Job: the upper cover over the electronics at each end of a crop spraying drone. It comes off for service with arms and rails in place. Datum: aircraft's centre, arms' plane; x outward, z up.

- It meets the lower cover at z = -30, on this outline, mirrored in y: (243, 0), (243, 125), (228, 186), (272, 186), (361, 231.5), (424, 220.5), (429, 148), (502, 54), (502, 0).
- Three 40 mm square arm roots, corners R10, pass out at (501, 0) and (392, ±225), heading 0 and ±80 degrees.
- Two 40 mm square rails, corners R1.5, enter at y = ±156.
- Screw posts for 2.9 mm screws stand at (459.7, ±96.5), z = -1, facing the slanting flank.
- Inside, a lid rises to z = 52 within x = 262 to 417, y = ±98.

Full sun, rain, chemical mist and hose rinsing. 2,000 a year.

Sun and rain choose the material: ASA keeps its colour outdoors. It is moulded with a 2.3 mm wall, open side on the core.

To lift off with arms and rails in place, the cover needs slots open at the bottom. There are five, with 0.6 mm of play over each 40 mm square. The mould's halves shut against each other beside these slots, so the slots' sides flare 3 degrees to keep the steel from rubbing.

The skin is made of flat facets. They rise to about z = 90 at the end nearest the aircraft's centre and pass above the lid. The side walls lean inward 1 degree for draft. Each crease is rounded by the same amount inside and outside, so the wall stays near 2.3 mm only at the shallow ones. Across a square crease it is 2.3 × √2 = 3.3 mm, and at the sharp upright corners beside the rails, (228, ±186), 3.7 mm. Sink may show there; an even wall needs an outer radius 2.3 mm larger than the inner one.

Two 3.4 mm holes take the side screws, and four 2 mm vents sit 5 mm above the seam. All six lie across the draw, so they are drilled after moulding.

CAD program (FreeCAD, mm):

```python
"""Canopy."""

import math
import FreeCAD as App
import Part
from FreeCAD import Vector

X, Y, Z = Vector(1, 0, 0), Vector(0, 1, 0), Vector(0, 0, 1)
SIDES = (1, -1)
DRAFT = 1
SLOPE = math.tan(math.radians(DRAFT))
CLEAR = {2.9: 3.4, 3: 3.4, 3.5: 4, 4: 4.5, 4.2: 4.8, 5: 5.5, 6: 6.2}
NOSE_FACE = (501, 0)
SIDE_FACE = (392, 225)
SIDE_HEADING = 80
RAIL = 40
RAIL_R = 1.5
RAIL_Y = 156
POSTS = dict(a=(486, 36), b=(419, 35), c=(411, 136), d=(416, 172), e=(354, 209), f=(343, 148), g=(254, 122), h=(254, 54), j=(459.7, 96.5))
SHELL_WALL, SHELL_BLEND, SEAM_Z, NOTCH_PLAY = 2.3, 1.6, -30, 0.6
NOTCH_SLOPE = math.tan(math.radians(3))  # the mould's halves shut on each other beside each slot
OUTLINE = dict(t=(243, 66), d=(243, 98), k=(243, 125), c=(228, 186), b=(272, 186), s=(361, 231.5), r=(424, 220.5), e=(429, 148), n=(502, 54))
EAVES = dict(t=87, d=90, k=65, c=39, b=41, s=30, r=30, e=33, n=33)
ROOF = dict(R=(399, 68, 86), N=(481, 43, 56), K=(405, 88, 58), L=(398, 118, 53), M=(262, 140, 50), H=(376, 150, 39), T=(397, 50, 81), U=(452, 34, 61))
ROOF_FACETS, ROOF_SPINE = "dkR kcM cbM kMK kKR RKN MLK MbL bHL bsH srH reH HeL enL LnN KLN tdRT RNUT".split(), "tTUNn"
CANOPY_SCREW_Z, CHEEK_VENTS, CHEEK_VENT_Z, CHEEK_VENT_D = -1, (13, 54), -25, 2
SHANK_R = 10


def peg(at, along, d, length):
    return Part.makeCylinder(d / 2, length, at, along)


def polygon(points):
    points = list(points)
    return Part.Face(Part.makePolygon(points + points[:1]))


def closed(faces):
    """The solid that the faces enclose."""
    sewn = Part.makeCompound(faces)
    sewn.sewShape()
    solid = Part.makeSolid(Part.Shell(sewn.Faces))
    if not solid.isValid():
        solid.fix(1e-7, 1e-7, 1)
    return solid


def project(v, way):
    """The part of v that runs along way."""
    return way * (v.dot(way) / way.dot(way))


def both_sides(half):
    return half + [(x, -y) for x, y in reversed(half)]


def inset(points, by):
    """The corners of a clockwise outline with each side moved inward."""
    corners, moved = [Vector(*p) for p in points], []
    for a, b, c in zip(corners[-1:] + corners, corners, corners[1:] + corners[:1]):
        m, n = (b - a).normalize().cross(Z), (c - b).normalize().cross(Z)
        p = b + (m + n) * (by / (1 + m.dot(n)))
        moved.append((p.x, p.y))
    return moved


def blended(solid):
    """The faceted solid with a round along each crease, which takes SHELL_BLEND off both its facets."""
    faces, creases, corners = [], {}, {}
    for facet in solid.Faces:
        keys = [tuple(round(c, 9) for c in v.Point) for v in facet.OuterWire.OrderedVertexes]
        rim, inner = [Vector(*key) for key in keys], {}
        normal = sum(((b - rim[0]).cross(c - rim[0]) for b, c in zip(rim[1:], rim[2:])), Vector()).normalize()
        for i, key in enumerate(keys):
            before, corner, after = rim[i - 1], rim[i], rim[(i + 1) % len(rim)]
            m, n = normal.cross((corner - before).normalize()), normal.cross((after - corner).normalize())
            inner[key] = corner + (m + n) * (SHELL_BLEND / (1 + m.dot(n)))
            creases.setdefault(tuple(sorted((keys[i - 1], key))), []).append(inner)
        faces.append(polygon(inner.values()))
    for (start, stop), (left, right) in creases.items():
        base = Vector(*start)
        run = Vector(*stop) - base
        a, b = (inner[start] - project(inner[start] - base, run) for inner in (left, right))
        sag = (a + b - base * 2) * (1 / (2 + (a - b).Length / SHELL_BLEND))
        strip = Part.Arc(a - run, base + sag - run, b - run).toShape().extrude(run * 3)
        size = 4 * run.Length + 10
        for end, inward in ((start, run), (stop, run * -1)):
            way = inward - project(inward, right[end] - left[end])
            strip = strip.common(Part.makeCylinder(size, size, left[end], way)).Faces[0]
            arc = min(strip.Edges, key=lambda e: e.CenterOfMass.dot(inward))
            corners.setdefault(end, []).append((arc, sag))
        faces.append(strip)
    for corner, arcs in corners.items():
        tip = Part.Vertex(Vector(*corner) + sum((sag for _, sag in arcs), Vector()) * (2 / len(arcs)))
        faces += [Part.makeLoft([Part.Wire([arc]), tip], False, True).Faces[0] for arc, _ in arcs]
    return closed(faces)


def faceted(eaves, peaks, facets, spine, wall=0):
    """A solid of flat facets on the seam's outline, alike left and right; with a wall, the room inside it."""
    plan, keys, corner = both_sides([OUTLINE[key] for key in eaves]), list(eaves), {}
    for i, key in enumerate(keys):
        for name, z in ((key, eaves[key]), (key + "0", SEAM_Z - 30)):
            corner[name] = (*inset(plan, (z - SEAM_Z) * SLOPE)[i], z)
    spot = {(name, s): Vector(x, s * y, z) for name, (x, y, z) in (corner | peaks).items() for s in SIDES}
    half = [*facets, *([a + "0", b + "0", b, a] for a, b in zip(keys, keys[1:]))]
    line = [spine[0] + "0", *spine, "n0"]
    loops = [[(name, s) for name in loop][::s] for loop in half for s in SIDES] + [[(a, -1), (a, 1), (b, 1), (b, -1)] for a, b in zip(line, line[1:])]
    triangles = [(loop[0], b, c) if loop[1][1] > 0 else (loop[-1], a, b) for loop in loops for a, b, c in zip(loop, loop[1:], loop[2:])]
    if wall:
        inward = {t: (spot[t[1]] - spot[t[0]]).cross(spot[t[2]] - spot[t[0]]).normalize() for t in triangles}
        for name in corner | peaks:
            normals, shift = [n for t, n in inward.items() if (name, 1) in t], Vector()
            free = [(Vector(*corner[name]) - Vector(*corner[name + "0"])).normalize()] if name in eaves else [X, Y, Z] if name in peaks else []
            if name in corner:
                shift = Vector(*inset(plan, wall)[keys.index(name[0])]) - Vector(*OUTLINE[name[0]])
            for way in free * 8:
                shift = shift + way * (sum((wall - n.dot(shift)) * n.dot(way) for n in normals) / (sum(n.dot(way) ** 2 for n in normals) + 0.3))
            for s in SIDES:
                spot[name, s] = spot[name, s] + Vector(shift.x, s * shift.y, shift.z)
    faces = [polygon(spot[name] for name in t) for t in triangles]
    faces.append(polygon(spot[key + "0", s] for s in SIDES for key in keys[::s]))
    return closed(faces).removeSplitter()


ROOT_SEATS = [
    App.Placement(Vector(*NOSE_FACE, 0), App.Rotation()),
    *(App.Placement(Vector(SIDE_FACE[0], s * SIDE_FACE[1], 0), App.Rotation(Z, s * SIDE_HEADING)) for s in SIDES),
]
CHEEK_NORMAL = Z.cross(Vector(*OUTLINE["n"]) - Vector(*OUTLINE["e"])).normalize()


def canopy_screws():
    """Where each side screw bears on the canopy, and the way out."""
    post = Vector(*POSTS["j"], CANOPY_SCREW_Z)
    seat = post + CHEEK_NORMAL * ((Vector(*OUTLINE["e"]) - post).dot(CHEEK_NORMAL) - (CANOPY_SCREW_Z - SEAM_Z - 3) * SLOPE)
    return [(Vector(seat.x, s * seat.y, seat.z), Vector(CHEEK_NORMAL.x, s * CHEEK_NORMAL.y, 0)) for s in SIDES]


def canopy_holes():
    along = (Vector(*OUTLINE["n"]) - Vector(*OUTLINE["e"])).normalize()
    spots = [Vector(*OUTLINE["e"], CHEEK_VENT_Z) + along * step for step in CHEEK_VENTS]
    vents = [(Vector(at.x, s * at.y, at.z), Vector(-CHEEK_NORMAL.x, -s * CHEEK_NORMAL.y, 0), CHEEK_VENT_D, 5) for at in spots for s in SIDES]
    return [(at, way * -1, CLEAR[2.9], 5) for at, way in canopy_screws()] + vents


def canopy_notches():
    """The slots by which the canopy drops over the three roots and the two rails."""
    half, low = RAIL / 2 + NOTCH_PLAY, SEAM_Z - 15
    flare = (half - low) * NOTCH_SLOPE
    arch = [(-half - flare, low), (half + flare, low), (half, half), (-half, half)]

    def slot(start, depth, radius):
        block = polygon(Vector(start, y, z) for y, z in arch).extrude(X * depth)
        return block.makeFillet(radius, [e for e in block.Edges if e.BoundBox.XLength > depth / 2])

    notches = [slot(-4, 16, SHANK_R).transformed(seat.toMatrix()) for seat in ROOT_SEATS]
    notches += [slot(216, 32, RAIL_R).translated(Vector(0, s * RAIL_Y, 0)) for s in SIDES]
    return notches


drilled = True

canopy = blended(faceted(EAVES, ROOF, ROOF_FACETS, ROOF_SPINE))
canopy = canopy.cut(Part.makeBox(400, 600, 60, Vector(200, -300, SEAM_Z - 60)))
canopy = canopy.cut(blended(faceted(EAVES, ROOF, ROOF_FACETS, ROOF_SPINE, SHELL_WALL)))
canopy = canopy.cut(canopy_notches())
if drilled:
    canopy = canopy.cut([peg(*hole) for hole in canopy_holes()])

result = canopy
Part.show(result)
```
